Three of these pins carry a warehouse robot's chassis on its swinging wheel arms, so 3,000 are needed a year. Measured from the pin's middle:
- Two posts hold it, each 22 mm thick with a 20 mm eye, centred 47.7 mm to either side. Their outer faces are 117.4 mm apart.
- The arm swings on it by up to 2.1° each way, in two PTFE-lined bushes of 20 mm bore. They are 20 mm long and centred 25 mm to either side.
- An M6 set screw at the middle of the inner post must keep the pin from sliding or turning.
- Technicians draw it from the outer end with an M8 puller.
- Load: 8.3 kN at worst, up to 20 mm off the pin's middle, on damp and dusty floors.

Small swings under load wear a soft pin, so I use hardened shaft steel, ground to 19.96 mm. That slides through both the reamed eyes and the bushes.

With the load 20 mm off the middle, the nearer post carries 8.3 × 67.7 / 95.4 = 5.9 kN, and post and bush centres lie 22.7 mm apart. The bending moment is 134 N·m, and a 20 mm section (785 mm³) sees 170 MPa. The nearer bush carries 8.3 × 45 / 50 = 7.5 kN, a pressure of 7,500 / (20 × 20) = 19 MPa.

The length of 118 mm fills both posts. A groove 17 mm in diameter and 7 wide, centred in the inner post, takes the M6 screw with 1 mm of side play. There the bending has mostly died away, so the smaller section does no harm.

The outer end has an M8 thread, 12 mm deep, for the puller. Chamfers of 1 mm at both ends lead the pin past the bushes' lining. The pin is faced, grooved and tapped on the lathe before grinding, then oiled.

The part in CadQuery (millimetres):

```python
"""Pivot pin."""

import cadquery as cq

PITCH = {3: 0.5, 4: 0.7, 5: 0.8, 6: 1, 8: 1.25, 10: 1.5}  # coarse threads, ISO 261

PIVOT_WIDE = 70
PIN, PIN_FIT, PIN_GROOVE, PIN_TAP = 20, 19.96, (17, 7), 12  # ground to f7; the M8 thread takes a puller
BUSH_WALL = 1.5
POST_FLATS = 22
END_PLAY = 0.2
POST_REACH, PIN_LONG = PIVOT_WIDE / 2 + BUSH_WALL + END_PLAY + POST_FLATS / 2, 118

groove = (
    cq.Workplane("XY", origin=(0, 0, -POST_REACH - PIN_GROOVE[1] / 2))
    .circle(PIN / 2)
    .circle(PIN_GROOVE[0] / 2)
    .extrude(PIN_GROOVE[1])
)

# The tapped hole is drilled three pitches deeper than its thread.
pin = (
    cq.Workplane("XY")
    .circle(PIN_FIT / 2)
    .extrude(PIN_LONG / 2, both=True)
    .faces("<Z or >Z")
    .edges()
    .chamfer(1)
    .faces(">Z")
    .workplane(origin=(0, 0, PIN_LONG / 2))
    .cboreHole(round(8 - PITCH[8] + 0.01, 1), 8, PIN_TAP, PIN_TAP + 3 * PITCH[8])
    .cut(groove)
)

result = pin
```
